Blue light at 455 nm scatters from the work under a 10 W engraving laser, and users want to watch the cut. Design the screen that hangs under the laser body and comes off by hand for cleaning. The body is 41 mm square; its underside is the datum and has four magnets, 3 mm across, set flush at ±16.3 mm both ways. The focus lies 29 mm below, and the screen must stay 5 mm clear of the work. Inside hangs a nozzle 20 mm in diameter and 21 mm long. Its air fitting, an 8 mm hexagon, goes out to the left with its axis 9.5 mm down, and stays in place when the screen is removed. Yearly volume is 3,000.

The screen must be seen through yet absorb blue, so it is moulded in clear red polycarbonate, which also stands knocks.

It is a square skirt 24 mm high, which leaves the 5 mm at the work. The walls are 1.8 mm at the top and thin to about 1.3 mm at the lower edge, through 0.6° of draft on both faces. At about 7 g it is light enough to hang on magnets. Four corner lugs, 3.3 mm deep, hold 3 x 2 mm magnets opposite those in the body.

The air fitting stays put, so the left wall has a notch open at the top edge and 17 mm deep. At the fitting it is 10.3 mm wide, which leaves the hexagon's 9.24 mm corners 0.5 mm a side. A width of 9.34 mm there would leave only 0.05 mm a side. That is too little: moulding alone can take it up, and a nozzle turned 1° out shifts the fitting 0.3 mm at the wall, so the notch could wedge on the hexagon and keep the magnets apart. The notch's sides lean 3°, because the mould's two halves shut against each other there and would scrape on upright faces.

CAD program (build123d, mm):

```python
"""Shield. z = 0 lies against the laser body."""

import math
from build123d import *

DOWN = (Align.CENTER, Align.CENTER, Align.MAX)
LASER_S = 41
LASER_CORNER = 1.5
SHIELD_H, SHIELD_WALL, SHIELD_DRAFT = 24, 1.8, 0.6
SHIELD_NOTCH_W, SHIELD_NOTCH_L, SHIELD_LUG, SHIELD_LUG_H = 10, 17, 13.3, 3.3  # the notch clears the air stub's corners by 0.5 a side
SHUT_OFF, NOTCH_OVER = 3, 2  # the notch's sides lean so many degrees, for the mould's halves shut on them
MAGNET_T = 2
MAGNET_AT = 16.3
MAGNET_SEAT = 3.1


def square(half):
    return [(x, y) for x in (-half, half) for y in (-half, half)]


def shield_room():
    """The inside of the shield, which widens downward."""
    inside = LASER_S - 2 * SHIELD_WALL
    with BuildPart() as room:
        with BuildSketch():
            RectangleRounded(inside, inside, 0.6)
        extrude(amount=-SHIELD_H, taper=-SHIELD_DRAFT)
    return room.part


def plain_shield():
    lug = LASER_S / 2 - SHIELD_WALL / 2 - SHIELD_LUG
    with BuildPart() as shield:
        with BuildSketch():
            RectangleRounded(LASER_S, LASER_S, LASER_CORNER)
        extrude(amount=-SHIELD_H, taper=SHIELD_DRAFT)
        add(shield_room(), mode=Mode.SUBTRACT)
        with BuildSketch():
            with Locations(*square(SHIELD_LUG + lug / 2)):
                RectangleRounded(lug, lug, 1)
        extrude(amount=-SHIELD_LUG_H, taper=1)
        fillet(shield.edges(Select.NEW).filter_by_position(Axis.Z, -SHIELD_H, -1), 0.5)
    return shield.part


def shield_notch():
    """The air stub's way through the left wall; it reaches NOTCH_OVER past both of the wall's faces."""
    lean, half = math.tan(math.radians(SHUT_OFF)), SHIELD_NOTCH_W / 2
    end = half * math.tan(math.radians(45 - SHUT_OFF / 2)) - SHIELD_NOTCH_L
    with BuildPart() as notch:
        with BuildSketch(Plane.YZ.offset(-LASER_S / 2 - NOTCH_OVER)):
            with BuildLine():
                sides = Polyline((-half, end), (-half + end * lean, 0), (half - end * lean, 0), (half, end))
                ThreePointArc(sides @ 1, (0, -SHIELD_NOTCH_L), sides @ 0)
            make_face()
        extrude(amount=SHIELD_WALL + 2 * NOTCH_OVER, dir=(1, 0, 0))
    return notch.part


with BuildPart() as shield:
    add(plain_shield())
    with Locations(*square(MAGNET_AT)):
        Cylinder(MAGNET_SEAT / 2, MAGNET_T, align=DOWN, mode=Mode.SUBTRACT)
    add(shield_notch(), mode=Mode.SUBTRACT)

result = shield.part
```
